- Job: close the lower part of a robot's wheel well, between the well's liner above and the skirt and arm guard below, against spray and stones.
- Datum: ground level under the axle, in the back plane of the well; x along the robot, y outward, z up.
- Liner: lower edge at z 160, back at y 0, sides near x ±163, corners of 10 mm. Allow 2 mm for squeezed foam.
- Skirt: floor top at z 88, open for |x| under 120 near the back and under 160 further out. Its side wall's inner face is at y 84 (z 88) and 102 (z 158) toward +x, and at 89 and 106 toward -x. The inside corner radius is 22.
- Guard: a trough that ends at y 0, its underside at z 56 for |x| under 26, rising to the skirt at |x| 119.
- A round housing of 72 mm passes through at z 140 and moves 9 down and 16 up. A rubber disc of 142 mm on it wipes the back plane from inside.
- 120 a year.

The liner ends as three sides of a box, so this piece continues them: one strip of 2 mm aluminium 5052 bent twice into a U, 326 mm wide outside, with 10 mm outer corners to match. Laser and brake suit it, since every edge is cut in the flat. It is powder coated against wet grit.

The top stops at z 158, which leaves the foam its 2 mm. The cheeks stand on the skirt's floor and follow its leaning side with half a millimetre to spare for glue. They differ in depth because the skirt turns away at +x.

The back wall carries a tongue that drops through the skirt's opening to z 56 and shuts the end of the guard's trough.

For the housing there is a notch 78 mm wide with a round bottom at z 92. With the housing 9 mm down, 3 mm are left all round. It is open at the top, where the housing's path goes on into the liner, and the rubber disc covers it.

CAD program (CadQuery, mm):

```python
"""Well foot. Here y runs from the robot's middle, so the back plane of the well, y 0 in the brief, is at y 256."""

import math
import cadquery as cq


def sin(angle):
    return math.sin(math.radians(angle))


def cos(angle):
    return math.cos(math.radians(angle))


def tan(angle):
    return math.tan(math.radians(angle))


SIDES = (1, -1)
WALL, GAP, BOND = 3, 1, 0.15  # formed shells, the seams between them, and the glue line at a trimmed edge
AXLE_X = 275
AXLE_Z = 140
HALF_L, HALF_W, END_R, CORNER_R = 572, 372, 1100, 140  # plan of the base at its seam
SILL_Z = 160
SKIRT_Z, SKIRT_INSET, SKIRT_DRAFT, SKIRT_R = 85, 6, 14, 25
ARCH_R = 162
WELL_Y = 256
ARM_L = 170
ARM_DROOP = 3
ARM_GAP_X = 120
GUARD_Z = 56
HOUSING_D = 72
NOTCH_R = HOUSING_D / 2 + 3
SKIRT_TOP = SILL_Z - 2


def lengthwise(y):
    """Workplane (x, z) at y, facing right."""
    return cq.Workplane("XZ", origin=(0, y, 0))


def both_ways(half):
    """The corners of a figure that is symmetric about its second axis."""
    return [*half, *[(-u, v) for u, v in reversed(half)]]


CORNER_Y = HALF_W - CORNER_R
END_ANGLE = math.degrees(math.asin(CORNER_Y / (END_R - CORNER_R)))
CORNER_X = HALF_L - END_R + (END_R - CORNER_R) * cos(END_ANGLE)


def skirt_inset(z):
    return SKIRT_INSET + (SILL_Z - z) * tan(SKIRT_DRAFT)


SKIRT_FLOOR, WELL_T, CHEEK_X, CHEEK_R = SKIRT_Z + WALL, 2, ARCH_R + 1, 10


def cheek_outline(x):
    """The skirt's inside across the robot at x, less a glue line."""
    def y(z):
        r = CORNER_R - skirt_inset(z) - WALL / cos(SKIRT_DRAFT)
        return CORNER_Y + math.sqrt(r ** 2 - max(x - CORNER_X, 0) ** 2) - GAP / 2
    return [(WELL_Y, GUARD_Z), (WELL_Y + WELL_T, GUARD_Z), (WELL_Y + WELL_T, SKIRT_FLOOR), (y(SKIRT_FLOOR), SKIRT_FLOOR), (y(SKIRT_TOP), SKIRT_TOP), (WELL_Y, SKIRT_TOP)]


def half_room(way):
    """The room inside the skirt on one side of the well's middle."""
    outline = cheek_outline(AXLE_X + way * CHEEK_X)
    length = way * (CHEEK_X + 5)
    return (
        cq.Workplane("YZ")
        .polyline(outline).close()
        .extrude(length)
        .edges(cq.selectors.NearestToPointSelector((length / 2, *outline[3])))
        .fillet(SKIRT_R - WALL)
    )


def well_block(x, y, r):
    """Upright block from y to the side of the base, with its back corners rounded by r."""
    return (
        cq.Workplane("XY", origin=(0, y, 0))
        .box(2 * x, HALF_W - y, SKIRT_TOP, centered=(True, False, False))
        .edges("|Z and <Y").fillet(r)
    )


x, tongue = CHEEK_X, ARM_GAP_X - BOND
front = [(26, GUARD_Z), (tongue, SKIRT_Z - WELL_T), (tongue, SKIRT_FLOOR), (x + 5, SKIRT_FLOOR), (x + 5, SKIRT_TOP)]
notch = [(NOTCH_R, AXLE_Z - ARM_L * sin(ARM_DROOP) - NOTCH_R), (NOTCH_R, SILL_Z)]

right, left = [half_room(way) for way in SIDES]
room = right.union(left)
front_block = lengthwise(HALF_W).polyline(both_ways(front)).close().extrude(HALF_W)
notch_block = (
    lengthwise(HALF_W)
    .polyline(both_ways(notch)).close()
    .extrude(HALF_W)
    .edges("|Y and <Z").fillet(NOTCH_R - 2)
)

result = (
    well_block(x, WELL_Y, CHEEK_R)
    .cut(well_block(x - WELL_T, WELL_Y + WELL_T, CHEEK_R - WELL_T))
    .intersect(front_block)
    .cut(notch_block)
    .intersect(room)
)
```
